- Holds two profile guide rails parallel on a welded lifting column.
- Datum: midway between the rails, at their lower ends.
- Rails: 20 mm wide, 920 mm long, centred at ±183.5 mm; M5 screws every 60 mm from 10 mm up.
- Column: two 50 mm uprights, 1,383 mm long and not machined. Each has bosses at 40, 220, 400, 520, 700 and 880 mm. M6 x 20 screws come through them from behind, over shims of 0 to 3 mm, and reach 9 mm past the bosses.
- Load: two blocks on each rail, 202 mm apart, one pushing and one pulling with 1,410 N.
- Six cable clips with 4.8 mm stems: at 470 mm up, -120, -80, -40 and 20 mm across; at 878 mm up, ±120 mm.
- Room: 417 mm between the column's side walls.
- The shop's mill takes about 1 m; 60 a year.

The uprights are too long for the mill and are left as welded, so the accuracy has to come from a separate piece. One plate under both rails lets both seats be cut in a single set-up. That makes them flat and parallel to each other as they leave the mill. They stay so only if each shim fills its gap, as the M6 screws would otherwise bend the plate to the column.

I start from 9.53 mm 6061-T6 plate, 920 x 390 mm, laser-cut to a ladder. Its legs are 28 mm wide. Three crossbars, 22 mm wide, keep the legs apart, and the upper two carry the cable clips.

The mill lowers each seat to 8 mm. This leaves a 1.53 mm shoulder along the rail's inner edge, so the fitter pushes the rail against it instead of measuring. The 8 mm also lets the M5 screws engage over 7 mm, or 1.4 diameters. The M6 threads lie midway between M5 holes, so the two never meet.

The M6 screws are too long for the thinnest shims. They reach 9 mm past the bosses and the seat is 8 mm thick, so over a shim of less than 1 mm the tip strikes the rail and lifts it by up to 1 mm. So wherever the shim is under 1.5 mm, the fitter cuts the screw to 18 mm before it goes in, which still leaves 5.5 to 7 mm of thread in the plate. The limit is 1.5 mm and not 1 mm because a 20 mm screw may come 0.4 mm too long.

CAD program (FreeCAD, mm):

```python
"""Rail carrier. Both rails' seats and shoulders are milled in one set-up. Its origin is on its rear face, at the rails' lower end."""

import FreeCAD as App
import Part
from FreeCAD import Vector

SIDES = {"left": -1, "right": 1}
SPINE = 50
COLUMN_HALF = 210
COLUMN_TOP = 1545
SKIN = 1.52
UPRIGHT_Y = COLUMN_HALF - SKIN - SPINE / 2
TIE_Z = 1193
RUNG_Z = (785, TIE_Z, COLUMN_TOP - SKIN - SPINE / 2)
COLUMN_CLIPS = {label: (y, RUNG_Z[level]) for label, y, level in (("pendant", -120, 0), ("stop", -80, 0), ("link", -40, 0), ("loop", 20, 0), ("high", -120, 1), ("rail", 120, 1))}
GUIDE_W, GUIDE_Z, GUIDE_L = 20, 315, 920
GUIDE_HOLES = list(range(10, GUIDE_L, 60))  # size 20 profile rail, ISO 12090: M5 at 60
CARRIER_T, SEAT_T, CARRIER_Y, CARRIER_BAR, CARRIER_R = 9.53, 8, (167, 195), 22, 8  # one ladder of plate carries both rails
CARRIER_BAR_Z, CARRIER_BOLT_Z = (400, *RUNG_Z[:2]), [GUIDE_Z + z for z in (40, 220, 400, 520, 700, 880)]
CLIP_HOLE = 4.8


def block(x, y, z):
    return Part.makeBox(abs(x[1] - x[0]), abs(y[1] - y[0]), abs(z[1] - z[0]), Vector(min(x), min(y), min(z)))


def panel(x, y, z, r):
    """A plate across X, with its four corners rounded."""
    plate = block(x, y, z)
    corners = [e for e in plate.Edges if e.BoundBox.XLength > abs(x[1] - x[0]) / 2]
    return plate.makeFillet(r, corners)


def holes(d, span, at):
    return [Part.makeCylinder(d / 2, span[1] - span[0], Vector(span[0], y, z), Vector(1, 0, 0)) for y, z in at]


def about(size):
    return -size / 2, size / 2


CARRIER_BOLTS = [(side * UPRIGHT_Y, z) for side in SIDES.values() for z in CARRIER_BOLT_Z]  # M6 x 20, cut to 18 where the shim is under 1.5, to stay clear of the rail
RAIL_SCREWS = [(side * UPRIGHT_Y, GUIDE_Z + z) for side in SIDES.values() for z in GUIDE_HOLES]

inner, outer = CARRIER_Y
through = (-CARRIER_T - 1, 1)  # cutters run 1 past both faces
carrier = panel((-CARRIER_T, 0), about(2 * outer), (0, GUIDE_L), 2)

bars = [-CARRIER_BAR, *[z - GUIDE_Z for z in CARRIER_BAR_Z], GUIDE_L + CARRIER_BAR]
for low, high in zip(bars, bars[1:]):
    carrier = carrier.cut(panel(through, about(2 * inner), (low + CARRIER_BAR / 2, high - CARRIER_BAR / 2), CARRIER_R))

for side in SIDES.values():
    carrier = carrier.cut(block((-CARRIER_T - 1, -SEAT_T), (side * (UPRIGHT_Y - GUIDE_W / 2), side * (outer + 1)), (-1, GUIDE_L + 1)))

for d, at in ((5, RAIL_SCREWS), (6, CARRIER_BOLTS), (CLIP_HOLE, COLUMN_CLIPS.values())):
    carrier = carrier.cut(holes(d, through, [(y, z - GUIDE_Z) for y, z in at]))

result = carrier
Part.show(result)
```
